We need the stem that carries and turns the disc of a vacuum throttle valve: 90° of travel, mostly small corrections, round the clock. Measure x along its axis from the pipe's centre toward the drive.

- Disc: its flat underside, 35.1 mm across, lies 2.5 mm above the stem's axis. Two M3 screws with 5.5 mm washers come from below at x = ±9. The disc is already in its seat when the stem slides in from the drive side.
- PTFE bushes: bore 5.03 mm at x −24.5 to −18.5; bore 8.03 mm at 22 to 28 and 30 to 36, in a 10 mm hole. They grow when hot.
- Air seals: two O-rings, 7.5 × 1.5 mm, at x = 43 and 47 in 10.35 mm grooves, fitted over the drive end.
- Coupling hub: 8 mm clamp bore, x 64 to 72.5.

Loads are 95 N lifting the disc off the stem, 5 N of air pressure inward and 3.2 N m with the motor stalled. Vacuum, oxygen, 0 to 100 °C. Make 400 a year.

With the disc shut, the drive-side bush takes 95 × 21.5 / 46.5 = 44 N, which is 700 N mm at the screw 16 mm away. The drilled section has a modulus of about 16 mm³, so it sees 44 MPa. At stall, the plain stem sees 3,200 / (π/16 × 7.98³) = 32 MPa of shear. Both are low; I choose 17-4PH, bought aged, for a hard surface that keeps its finish under seals and bushes. It is turned, then the journals are ground.

The flat is 36 mm long and 2.5 mm above the axis. The 4.97 mm tip stays just below that height, so the stem slides under the seated disc. Shallow spot faces give the screw washers a flat seat.

A 9.6 mm collar runs between the two larger bushes and takes the 5 N, which keeps the disc centred without the drive. It is 1.85 mm long in a 2 mm gap, leaving room for the bushes to grow.

The drive end tapers to 7 mm, smaller than the O-rings' bore. They pass only this taper and plain 7.98 mm stem, with no hole or edge to cut them, and are squeezed 21%.

The part in OpenSCAD (millimetres):

```openscad
// Stem. The brief's x runs along z here, from the same origin; the disc's side, up, is +y.

$fn = 96;

CLEAR = 3.4;  // M3
SLIP = 0.03;
BUSH_X = 22;
BUSH_L = 6;
BUSH_GROWTH = 0.15;
GLAND_X = 36;
FLAT_Z = 2.5;
DISC_SCREWS = [-9, 9];
SPOT_D = 6;
SPOT_Z = -3;
SHAFT_D = 8;
STEM_D = 7.98;
TIP_D = 5;
THRUST_D = 9.6;
STEM_X0 = -24;
STEM_X1 = 72.5;
FLAT_X = 18;
TAPER_D = 7;  // the seals pass only this taper and the plain ground stem
TAPER_L = 1.5;
EPS = 0.01;

// One diameter of a turned profile, as [r, z], with a chamfer at its start.
function step(d, z0, z1, start = 0) =
    let (r = d / 2)
    concat(start > 0 ? [[r - start, z0]] : [], [[r, z0 + start], [r, z1]]);

THRUST_X0 = BUSH_X + BUSH_L;
THRUST_X1 = GLAND_X - BUSH_L - BUSH_GROWTH;
STEM = concat(
    step(TIP_D - SLIP, STEM_X0, -FLAT_X, 0.5),
    step(STEM_D, -FLAT_X, THRUST_X0, 0.5),
    step(THRUST_D, THRUST_X0, THRUST_X1),
    step(STEM_D, THRUST_X1, STEM_X1 - TAPER_L),
    [[TAPER_D / 2, STEM_X1]]
);

module turned(profile) {
    rotate_extrude()
        polygon(concat(
            [[0, profile[0][1]]],
            profile,
            [[0, profile[len(profile) - 1][1]]]
        ));
}

// Holes along the stem, from height y down along -y.
module holes(y, places, d, depth) {
    for (z = places)
        translate([0, y, z])
            rotate([90, 0, 0])
                cylinder(d = d, h = depth);
}

module stem() {
    difference() {
        turned(STEM);
        translate([-SHAFT_D / 2, FLAT_Z, -FLAT_X - EPS])
            cube([SHAFT_D, SHAFT_D, 2 * FLAT_X + EPS]);
        holes(FLAT_Z + EPS, DISC_SCREWS, CLEAR, SHAFT_D);
        holes(SPOT_Z, DISC_SCREWS, SPOT_D, SHAFT_D);
    }
}

stem();
```
